- Main beam of a jib's first link, with a lift cylinder inside. Datum: column axis, x outward, heights from the beam's underside.
- Beam from x = -120 to 1,550, where a 130 mm square nose is welded on.
- Cylinder: caps 120 mm square that slide in from the rear and stand on the floor. M8 screws from below at x = 140 and 634, 25 mm either side of the middle.
- At x = 634 a valve with a 21 mm hexagon passes the top, and three with 14 mm hexagons pass the left side at heights 37, 63 and 89.
- Rope sheaves at x = 1,140 must be seen from above.
- Head bolts: M10 at x = 95, heights 35 and 100, both sides. Their threads are in 10 mm cheeks, welded to the beam's sides from x = -120 to 130; the bolts' ends reach into the beam's wall.
- A 12 mm air tube enters below at x = 0 and leaves on the right at x = 5, height 62.
- Air parts on M5 screws: on top, a relay at x = 474 and 526, 15 mm left of the middle, and a tube clip at x = 400, 19 mm right of it; on the left side, tube clips at x = 1,200 and 1,450, height 82.
- Loads: 2.9 kN m bending at x = 130; 0.95 kN m twist.
- 60 a year.

A closed section suits the twist, and the cylinder sets its size. Square tube of 130 x 3 mm leaves 124 mm inside for the 120 mm caps. Its section modulus is about 63,000 mm³, so 2.9 kN m gives 46 MPa. The twist adds 950,000 / (2 x 127² x 3) = 10 MPa. S355 has ample reserve for the hole edges.

It is stock tube, sawn to 1,670 mm and drilled in a jig, which places every hole from the column axis. The valve holes pass the hexagons across their corners: 25 mm for the 21 mm one, 18 mm for the 14 mm ones. A 50 mm hole at x = 1,140 shows the sheaves, and is large enough for drawing in new ropes. The air tube's two holes are 25 mm, which leaves room for grommets. Five M5 threads on the top and the left side hold small air parts. The rear end stays open for the cylinder.

The model, in CadQuery:

```python
"""Link tube. z runs along the link from the column's axis; y = 0 is its middle."""

import cadquery as cq

STROKE = 400
CLEAR = {4: 4.5, 5: 5.5, 6: 6.6, 8: 9, 10: 11, 12: 13.5, 16: 17.5, 20: 21}
LINK_Z, LINK_W, LINK_WALL, LINK_R = 2318, 130, 3, 6
FRONT_BOLTS = ((95, 35), (95, 100))
HOSE_EXIT = (5, 62)
HOSE_EXIT_D = 25
LINK_BACK = -120
NOSE_X = 1550
LINK_INSIDE = LINK_W - 2 * LINK_WALL
SIGHT_D = 50  # over the yoke's sheaves, for looking at the ropes and drawing new ones in
CLIP_SCREW = 25
TOP_CLIP = (400, -44)
WALL_CLIPS = ((1200, 2425), (1450, 2425))
CAP_W = 120
CAP_FOOT = 25
REAR_CAP_X = 130
REAR_CAP_T = 20
REAR_SPIGOT = 8
FRONT_CAP_T = 40
FRONT_SPIGOT = 12
SIDE_PORTS = {"Interlock valve": 26, "Relief valve": 0, "Lowering valve": -26}
SIDE_HOLE = 18
PISTON_L = 36
ROD_RECESS = 5
CUSHION_T = 4
BARREL_L = REAR_SPIGOT + STROKE + PISTON_L + 2 * CUSHION_T + FRONT_SPIGOT
BARREL_X = REAR_CAP_X + REAR_CAP_T
FRONT_CAP_X = BARREL_X + BARREL_L
PISTON_X = FRONT_CAP_X - FRONT_SPIGOT - CUSHION_T - PISTON_L
CYLINDER_Z = LINK_Z + LINK_WALL + CAP_W / 2
ROD_L = 480
YOKE_X = PISTON_X + PISTON_L - ROD_RECESS + ROD_L
YOKE_AXLE = 67
VALVE_EDGE = 9
VALVES = {"Brake relay": (70, 44, 27)}
RELAY_AT = (500, 15)


def valve_screws(name):
    return [(s * (VALVES[name][0] / 2 - VALVE_EDGE), 0) for s in (1, -1)]


def valve_holes(layout):
    return [(x + dx, y + dy) for name, (x, y) in layout.items() for dx, dy in valve_screws(name)]


half = LINK_W / 2
front_cap_middle = FRONT_CAP_X + FRONT_CAP_T / 2


def near_holes(places, diameter):
    """Drills for the wall at -y, at places (x, z)."""
    return cq.Workplane("XZ", origin=(0, -half, 0)).pushPoints(places).circle(diameter / 2).extrude(-LINK_WALL)


def away_holes(places, diameter):
    """Drills for the wall at +y, at places (x, z)."""
    return cq.Workplane("XZ", origin=(0, half, 0)).pushPoints(places).circle(diameter / 2).extrude(LINK_WALL)


def left_holes(places, diameter):
    """Drills for the wall at -x, at places (y, z)."""
    return cq.Workplane("YZ", origin=(-half, 0, 0)).pushPoints(places).circle(diameter / 2).extrude(LINK_WALL)


def right_holes(places, diameter):
    """Drills for the wall at +x, at places (y, z)."""
    return cq.Workplane("YZ", origin=(half, 0, 0)).pushPoints(places).circle(diameter / 2).extrude(-LINK_WALL)


inside = (
    cq.Workplane("XY", origin=(0, 0, LINK_BACK))
    .rect(LINK_INSIDE, LINK_INSIDE)
    .extrude(NOSE_X - LINK_BACK)
    .edges("|Z")
    .fillet(LINK_R - LINK_WALL)
)
tube = (
    cq.Workplane("XY", origin=(0, 0, LINK_BACK))
    .rect(LINK_W, LINK_W)
    .extrude(NOSE_X - LINK_BACK)
    .edges("|Z")
    .fillet(LINK_R)
    .cut(inside)
)

front_bolts = [(z - half, x) for x, z in FRONT_BOLTS]
top_screws = [(TOP_CLIP[0], TOP_CLIP[1] + CLIP_SCREW), *valve_holes({"Brake relay": RELAY_AT})]
cap_screws = [(s * CAP_FOOT, x) for s in (1, -1) for x in (REAR_CAP_X + REAR_CAP_T / 2, front_cap_middle)]

tube = (
    tube.cut(near_holes([(0, 0)], HOSE_EXIT_D))
    .cut(left_holes([(HOSE_EXIT[1] - half, HOSE_EXIT[0])], HOSE_EXIT_D))
    .cut(left_holes(front_bolts, CLEAR[10]))
    .cut(right_holes(front_bolts, CLEAR[10]))
    .cut(away_holes([(y, x) for x, y in top_screws], 5))
    .cut(right_holes([(z - CLIP_SCREW - LINK_Z - half, x) for x, z in WALL_CLIPS], 5))
    .cut(right_holes([(CYLINDER_Z + z - LINK_Z - half, front_cap_middle) for z in SIDE_PORTS.values()], SIDE_HOLE))
    .cut(away_holes([(0, YOKE_X + YOKE_AXLE)], SIGHT_D))
    .cut(near_holes(cap_screws, CLEAR[8]))
    .cut(away_holes([(0, front_cap_middle)], HOSE_EXIT_D))
)

result = tube
```
